The cap closes the top of a 530 mm square furnace cabinet and gathers the warm air that four 80 mm fans draw out through its left and right sides. It lies on a steel plate, the datum for heights, and is clamped there under a 280 mm collar that carries a 216 mm retort on the cabinet's axis, 48 kg with lid, work and pump, held by four M8 bolts at 150 mm radius, to front, rear and sides, whose 28 mm clamps stand on the cap and reach over the collar's rim. The cabinet's walls end 111.8 mm below the datum, and brackets on them take M4 screws through the cap's sides 101.8 mm below it, 184 mm forward and back; on each side two fans of 77 mm bore sit 43 mm either side of centre, 64.8 mm below it, in a box on four 10 mm posts, 35.75 mm outward of the fans' centres and as far above and below them, the rear takes two M4 earth studs, and 60 caps are made a year.

I fold the cap from one sheet of 1.2 mm DC01: a flat top, a bevel of 22 × 20 mm and an upright skirt on each side. The corners are welded and ground, then the whole is powder-coated. The skirt ends 2 mm above the cabinet's walls, so the cap rests on the plate and not on them.

The retort's weight only squeezes the sheet between collar and plate: 471 N / 23,600 mm² = 0.02 MPa. The 220 mm hole clears the retort by 2 mm and leaves the collar a seat 30 mm wide. Holes of 12 mm pass the M8 bolts.

Each side has one window, 162 × 76 mm with round ends centred on the fans. It opens 11,100 mm², more than the 9,300 mm² of two fan bores, and its round ends leave metal at the corners for the posts.

The bracket screws pass through upright slots, 7 × 4.5 mm. Round holes could hold the cap off its plate if the cabinet's height varied.

CAD program (build123d, mm):

```python
"""Cap. z = 0 on its top, 1.2 above the plate; the constants give heights above the room's floor, where the plate is at 966.8. The corners are welded and ground."""

from math import atan2, cos, sin, tan
from build123d import *

HALF = 265  # half the width and depth
CAP_FOOT, CAP_SHOULDER, CAP_TOP, CAP_BEVEL = 857, 948, 968, 22
SKIN_T = 1.2
SKIN_R = 2
SEAM = 0.2  # edges at the welded corners are set back by twice this, which leaves a gap of 0.57
RELIEF = 1.2
CLEAR = {3: 3.4, 4: 4.5, 5: 5.5, 6: 6.6}
SLOT_M4 = 7
LUG_Y = 184
CAP_SCREW_Z = 865
FAN_Z = 902
CAP_WINDOW = (162, 76)
NECK_HOLE = 220
DOG_CIRCLE_R = 150
CAP_DOG_HOLE = 12
CAP_BOND = (-150, 895)
FANS_BOND = (170, 885)
ON_FLOOR = (Align.CENTER, Align.CENTER, Align.MIN)
CUT = Mode.SUBTRACT
Y = Vector(0, 1, 0)
Z = Vector(0, 0, 1)


def sheet_section(plane, points, t, r, blends=()):
    """Section of a bent sheet: the metal lies left of the line through the points; r is the inside radius, but for the blends (point, radius)."""
    line = [Vector(p) for p in points]
    ways = [(b - a).normalized() for a, b in zip(line, line[1:])]
    pairs = list(zip([ways[0], *ways], [*ways, ways[-1]]))
    other = [p + Z.cross(a + b) * (t / (1 + a.dot(b))) for p, (a, b) in zip(line, pairs)]
    with BuildSketch(plane) as section:
        Polygon(*line, *reversed(other), align=None)
        for point, p, q, (a, b) in list(zip(points, line, other, pairs))[1:-1]:
            inner, outer = (q, p) if a.cross(b).Z > 0 else (p, q)
            radius = dict(blends).get(point, r)
            fillet(section.vertices().sort_by_distance(inner)[0], radius)
            fillet(section.vertices().sort_by_distance(outer)[0], radius + t)
    return section.sketch


def holes(plane, places, d, depth):
    """Holes that reach depth to both sides of the plane."""
    with BuildSketch(plane) as pattern:
        with Locations(*places):
            Circle(d / 2)
    extrude(pattern.sketch, depth, both=True, mode=CUT)


SKIN_BEND = SKIN_R + SKIN_T
CAP_ANGLE = atan2(CAP_TOP - CAP_SHOULDER, CAP_BEVEL)
CAP_FLAT = HALF - CAP_BEVEL - SKIN_BEND * tan(CAP_ANGLE / 2)  # where the top's bends begin


def cap_wing():
    """Bevel and skirt at +x, mitred to meet their neighbours at the inner edge."""
    section = [(HALF, CAP_FOOT - CAP_TOP), (HALF, CAP_SHOULDER - CAP_TOP), (HALF - CAP_BEVEL, 0), (CAP_FLAT - SEAM, 0)]
    crease = HALF - CAP_BEVEL - SKIN_T * tan(CAP_ANGLE / 2)
    down = Vector(cos(CAP_ANGLE), 0, -sin(CAP_ANGLE))
    with BuildPart() as wing:
        extrude(sheet_section(Plane.XZ, section, SKIN_T, SKIN_R), HALF - SKIN_T - 2 * SEAM, both=True)
        for side in (-1, 1):
            split(bisect_by=Plane((crease, side * (crease - 2 * SEAM), -SKIN_T), z_dir=down * cos(CAP_ANGLE) - Y * side))
            with Locations(Plane((crease, side * (CAP_FLAT - RELIEF), -SKIN_T), x_dir=down, z_dir=Y * side)):  # corner relief
                Box(2 * RELIEF + SKIN_R, 4 * SKIN_T, CAP_BEVEL, align=ON_FLOOR, mode=CUT)
    return wing.part


with BuildPart() as cap:
    with BuildSketch():
        Rectangle(2 * CAP_FLAT, 2 * (CAP_FLAT - RELIEF))
        Rectangle(2 * (CAP_FLAT - RELIEF), 2 * CAP_FLAT)
        Circle(NECK_HOLE / 2, mode=CUT)
        with PolarLocations(DOG_CIRCLE_R, 4):
            Circle(CAP_DOG_HOLE / 2, mode=CUT)
    extrude(amount=-SKIN_T)
    wing = cap_wing()
    with PolarLocations(0, 4):
        add(wing)
    with BuildSketch(Plane.YZ):
        with Locations((0, FAN_Z - CAP_TOP)):
            SlotOverall(*CAP_WINDOW)
        with Locations((-LUG_Y, CAP_SCREW_Z - CAP_TOP), (LUG_Y, CAP_SCREW_Z - CAP_TOP)):
            SlotOverall(SLOT_M4, CLEAR[4], rotation=90)
    extrude(amount=HALF, both=True, mode=CUT)
    holes(Plane.XZ.offset(-HALF), [(x, z - CAP_TOP) for x, z in (CAP_BOND, FANS_BOND)], 4, SKIN_T)

result = cap.part
```
